This part forms the right side of the fan housing on a rack's cooling door, and lets out up to half the air of five fans, about 3,400 m³/h, without passing a 12 mm finger. Measure from the door's centreline, the front face of the sheet wall behind the fans, and the door's bottom; the door is 2,040 mm high. The wall reaches 179 mm sideways and has 3.3 mm holes at 168, level with each fan. The fans are 225 mm across, centred at heights of 198 mm and every 392 above, and are drawn out forwards. Their brackets screw to this part with M4, 117 mm in front of the wall, 108 sideways, and 105 above and below each fan's centre. The housing's end plates take M4 screws through it at 108 sideways, 13 mm from top and bottom. An electrical tray crosses the housing at a height of 1,956. An air probe, 86 mm tall, sits on the wall at 153 sideways, centred at a height of 1,213. 800 are needed a year.

Air should leave sideways and obliquely, so the section runs from a foot on the wall, straight forward, then slants in to a front lip. It is one DC01 sheet, 1.5 mm thick, punched flat on a turret, bent and powder-coated. The fans run on 230 V mains, so the paint is masked off round the foot's five rivet holes: the rivets earth this part to the door. The 214 slots are 6.5 mm high, well under a finger, at a pitch of 9. That leaves webs of 2.5 mm, more than the sheet's thickness. Each slot runs on across the middle bend, about 120 mm long, which opens some 0.17 m². The slots stop 7 mm short of the outer corners, clear of those bends, and end below the tray. Eight of them are shorter, beside a small window level with the air probe.

The lip reaches in to 100 mm from the centreline, but a fan needs 112.5. So it is cut back to 116 over a height of 120 at each fan; above and below that, the round impeller is narrower than the lip's gap. Clinch nuts give the bracket screws their threads.

The part in FreeCAD (millimetres):

```python
"""Right grille. y = 0 is the door's back, 118 mm behind the wall's front face; the front is towards -y."""

import FreeCAD as App
import Part
from FreeCAD import Vector

T = 1.5
CLEAR = {3: 3.4, 4: 4.5, 5: 5.5, 6: 6.6, 8: 9}
SEAT = {3: 4.2, 4: 5.4, 5: 6.4, 6: 8.7}  # holes for clinch nuts, which are pressed in from the side away from the screw's head
RIVET_HOLE = 3.1
HEIGHT = 2040
WALL_Y = -118
END_Z = 13  # screws from the door's ends
FAN_PITCH = 392
FAN_Z = [198 + i * FAN_PITCH for i in range(5)]
FAN_D = 225
EAR_RISE = 105
GRILLE_X, KNEE_Y, NOSE_X, NOSE_Y, HOUSING_R = 179, -176, 130, -235, 6
GRILLE_FOOT_X, GRILLE_LIP_X, LIP_SCREW_X = 163, 100, 108
SLOT_Z, SLOT_W, SLOT_PITCH, SLOTS, SLOT_MARGIN = 30, 6.5, 9, 214, 7
PATCH_SLOTS, PATCH_Y = range(127, 135), -143
SIDES = (1, -1)

ENDS = (END_Z, HEIGHT - END_Z)
GRILLE_RIVETS = [(GRILLE_FOOT_X + 5, z) for z in FAN_Z]
EAR_SCREWS = [(LIP_SCREW_X, z + side * EAR_RISE) for z in FAN_Z for side in SIDES]
LIP_SCREWS = [(LIP_SCREW_X, z) for z in ENDS]


def left_of(v):
    return Vector(-v.y, v.x, 0)


def prism(points, length):
    return Part.Face(Part.makePolygon(points + points[:1])).extrude(Vector(0, 0, length))


def centred_box(x, y, z, centre):
    return Part.makeBox(x, y, z, centre - Vector(x / 2, y / 2, z / 2))


def folded(points, t, length, radii):
    """Folded sheet. The points run along the outer face, turning left, and the metal lies to their left. The radii are inside ones, in turn."""
    points = [Vector(x, y, 0) for x, y in points]
    normals = [left_of((b - a).normalize()) for a, b in zip(points, points[1:])]
    others = [p + (m + n) * (t / (1 + m.dot(n))) for p, m, n in zip(points, normals[:1] + normals, normals + normals[-1:])]
    sheet = prism(points + others[::-1], length)
    for outer, inner, r in zip(points[1:], others[1:], radii):
        for p, radius in (inner, r), (outer, r + t):
            middle = Vector(p.x, p.y, length / 2)
            edge = min(sheet.Edges, key=lambda e: e.CenterOfMass.distanceToPoint(middle))
            sheet = sheet.makeFillet(radius, [edge])
    return sheet


def holes(d, y, places, t=T):
    depth = t + 0.1
    return [Part.makeCylinder(d / 2, 2 * depth, Vector(x, y - depth, z), Vector(0, 1, 0)) for x, z in places]


nose, knee = Vector(NOSE_X, NOSE_Y, 0), Vector(GRILLE_X, KNEE_Y, 0)
along = (knee - nose).normalize()
across = left_of(along) * 4
start = nose + along * SLOT_MARGIN

grille = folded(
    [(GRILLE_LIP_X, NOSE_Y), (NOSE_X, NOSE_Y), (GRILLE_X, KNEE_Y), (GRILLE_X, WALL_Y), (GRILLE_FOOT_X, WALL_Y)],
    T, HEIGHT, radii=[HOUSING_R, HOUSING_R, HOUSING_R / 2],
)
# lets the fans out
grille = grille.cut([centred_box(FAN_D + 7, 4 * T, 120, Vector(0, NOSE_Y, z)) for z in FAN_Z])
grille = grille.cut(
    centred_box(
        4 * T, 10, 20,
        Vector(GRILLE_X, (PATCH_Y + WALL_Y) / 2 - 1, SLOT_Z + PATCH_SLOTS[-1] * SLOT_PITCH - 4),
    )
)
grille = grille.cut(
    holes(RIVET_HOLE, WALL_Y, GRILLE_RIVETS)
    + holes(SEAT[4], NOSE_Y, EAR_SCREWS)
    + holes(CLEAR[4], NOSE_Y, LIP_SCREWS)
)
for rows, end_y in (PATCH_SLOTS, PATCH_Y), ([i for i in range(SLOTS) if i not in PATCH_SLOTS], WALL_Y - SLOT_MARGIN):
    slot = prism(
        [
            start + across,
            start - across,
            Vector(GRILLE_X + 4, KNEE_Y - 4, 0),
            Vector(GRILLE_X + 4, end_y, 0),
            Vector(GRILLE_X - 4, end_y, 0),
        ],
        SLOT_W,
    )
    grille = grille.cut([slot.translated(Vector(0, 0, SLOT_Z + i * SLOT_PITCH)) for i in rows])

result = grille
Part.show(result)
```
